This is the top of a drone motor's spinning bell: it joins the magnet ring to the shaft, carries the propeller's seat and lets cooling air through. From the ring's upper edge, the ring is 26.8 mm inside and 28.6 mm outside, the coils reach to 1.4 mm below, and the upper bearing's inner ring, 4 mm in bore and 5.6 mm across, ends 2.3 mm below; the shaft is ground to 4.03 mm, the seat, 19.6 mm across with its base 1.3 mm above the ring's edge, is held by two M2 screws 14.8 mm apart, and a wave spring for a 10 mm bore and a 7 mm shaft, 2.7 mm high when fitted, must find room under a hub that stops 1.5 mm above the seat's base. It runs outdoors at up to 8,000 rpm with 11.3 N of thrust and 0.2 N·m, and 32,000 are needed each year.

At 8,000 rpm the ring and the shaft must share one centre, so the spigot for the ring and the shaft's bore are turned in the same set-up. That favours a turned part over a casting, and 6061 is light, cuts well and can be anodised against rain.

The spigot is 26.76 mm, a 0.04 mm glue fit in the ring. The shaft presses into a 4 mm bore 3.6 mm long. At its lower end a boss 5.6 mm across bears only on the bearing's inner ring.

The spring needs 2.7 mm and has 1.5, so a groove 1.2 mm deep takes the rest. Thrust then crosses a floor 1.2 mm thick: 11.3 N x 3.9 mm over 5.3 mm³ is about 8 MPa.

The plate is 2.4 mm thick, which clears the coils by 0.3 mm and gives the M2 screws about 2 mm of thread. Six curved vents lie outside the screws.

The part in CadQuery (millimetres):

```python
"""Motor cap. z runs up along the shaft, and the ring's upper edge is at z = 15.7."""

import math
import cadquery as cq

SEAT_RECESS = 4
MOTOR_D, MOTOR_H, CAN_Z = 28.6, 17, (0.6, 15.7)
SHAFT_D = 4
BEARING = (4, 9, 4)
BEARING_Z = (-SEAT_RECESS, 9.4)
PROP_SCREW_R = 7.4
SPRING_GROOVE = (7, 10, 1.2)  # in the motor cap: inside, outside and depth

CAP_Z = 15
CAN_BORE = MOTOR_D - 1.8
MOTOR_CAP = [(SHAFT_D / 2, BEARING_Z[1] + BEARING[2]), (2.8, BEARING_Z[1] + BEARING[2]), (2.8, CAP_Z - 0.4), (CAN_BORE / 2 - 0.32, CAP_Z - 0.4), (CAN_BORE / 2 - 0.02, CAP_Z - 0.1), (CAN_BORE / 2 - 0.02, CAN_Z[1]),
             (MOTOR_D / 2, CAN_Z[1]), (MOTOR_D / 2, MOTOR_H - 0.8), (MOTOR_D / 2 - 0.8, MOTOR_H), (SHAFT_D / 2, MOTOR_H)]
CAP_VENT_R, CAP_VENT_W, CAP_VENT_ARC, CAP_VENTS = 11.3, 2.5, 34, 6


def vent():
    """A curved slot with round ends, centred on +x."""
    a = math.radians(CAP_VENT_ARC / 2)
    c, s = math.cos(a), math.sin(a)
    w = CAP_VENT_W / 2
    inner, outer = CAP_VENT_R - w, CAP_VENT_R + w
    tip = (CAP_VENT_R * c - w * s, CAP_VENT_R * s + w * c)
    return (
        cq.Workplane("XY", origin=(0, 0, MOTOR_H))
        .moveTo(outer * c, -outer * s)
        .threePointArc((outer, 0), (outer * c, outer * s))
        .threePointArc(tip, (inner * c, inner * s))
        .threePointArc((inner, 0), (inner * c, -inner * s))
        .threePointArc((tip[0], -tip[1]), (outer * c, -outer * s))
        .close()
        .extrude(-3)
    )


top = cq.Workplane("XY", origin=(0, 0, MOTOR_H))

cap = cq.Workplane("XZ").polyline(MOTOR_CAP).close().revolve(360, (0, 0), (0, 1))
for k in range(CAP_VENTS):
    cap = cap.cut(vent().rotate((0, 0, 0), (0, 0, 1), k * 360 / CAP_VENTS))
cap = (
    cap.copyWorkplane(top)
    .circle(SPRING_GROOVE[1] / 2)
    .circle(SPRING_GROOVE[0] / 2)
    .cutBlind(-SPRING_GROOVE[2])
)
cap = (
    cap.copyWorkplane(top)
    .pushPoints([(0, side * PROP_SCREW_R) for side in (1, -1)])
    .hole(2, 3.4)
)

result = cap
```
